Two 13.5 mm pins align a robot with its tool. A round seat holds the first; this part takes the second, 180 mm away, and must stop the tool from turning without binding when the pin spacing is a few tenths of a millimetre out. The rated twist loads it with 12.6 kN, square to the line between the pins. It goes into an aluminium plate, in a 22 mm bore that is 25 mm deep and continues as a 15 mm hole, and must end flush with the face. A line scribed on the plate shows the direction between the pins. Across that line the pin needs 13.50 mm once the part is fitted. Coolant mist is present; the yearly need is 400.

The pin has to be held one way and free the other, so the bore is a slot: 13.51 mm across and 14.51 mm long. That gives 0.5 mm of freedom each way along the line between the pins. The straight flanks take the twist.

Pins slide on those flanks at each change, so I use stainless 420, hardened. The blank is turned, its bore is milled long, and after hardening the outside, flanks and slot ends are ground. The outside is 22.05 mm for a press fit, which closes the flanks to 13.50 mm. At the slot's ends the wall is still 3.8 mm.

Pressed in at the wrong angle, the slot would bind the pins. A shallow groove across the top face, 0.3 mm deep, runs along the slot and is set to the scribed line. The mouth has a 0.5 mm lead-in, and the lower end a 15-degree lead for pressing.

CAD program (CadQuery, mm):

```python
"""Slotted bushing."""

import cadquery as cq

LEAD = 0.3  # chamfer of the top outer edge
BUSHING_D = 22
BUSHING_BORE_D = 13.5
BUSHING_L = 25
SLOT_MOUTH = 0.5
BUSHING_SLOT = 1
MARK_R, MARK_DEPTH = 1, 0.3
BUSHING_FIT_D = BUSHING_D + 0.05
BUSHING_FREE_BORE_D = BUSHING_BORE_D + 0.01  # as ground; the bore closes to its size when the bushing is pressed in
NOSE_L, NOSE_DROP = 1.5, 0.4  # length and radial drop of the lower end's 15 degree lead


def turned(*profile):
    """A solid of revolution about z from (radius, z) points."""
    return cq.Workplane("XZ").polyline(profile).close().revolve(360, (0, 0, 0), (0, 1, 0))


def pressed_outside(d, length, top_chamfer):
    """The outside of a piece that is pressed in, from its face at z = 0 to its lead."""
    r = d / 2
    return [(r - top_chamfer, 0), (r, -top_chamfer), (r, NOSE_L - length), (r - NOSE_DROP, -length)]


slot = (
    cq.Workplane("XY")
    .slot2D(BUSHING_SLOT + BUSHING_FREE_BORE_D, BUSHING_FREE_BORE_D)
    .extrude(-BUSHING_L)
)
mouth_d = BUSHING_FREE_BORE_D + 2 * SLOT_MOUTH
mouth = (
    cq.Workplane("XY")
    .slot2D(BUSHING_SLOT + mouth_d, mouth_d)
    .extrude(-2 * SLOT_MOUTH, taper=45)
)
mark = (
    cq.Workplane("YZ")
    .center(0, MARK_R - MARK_DEPTH)
    .circle(MARK_R)
    .extrude(BUSHING_D, both=True)
)

bushing = (
    turned((0, 0), *pressed_outside(BUSHING_FIT_D, BUSHING_L, LEAD), (0, -BUSHING_L))
    .cut(slot)
    .cut(mouth)  # lead-in for the pin
    .cut(mark)  # shows which way the slot lies
)

result = bushing
```
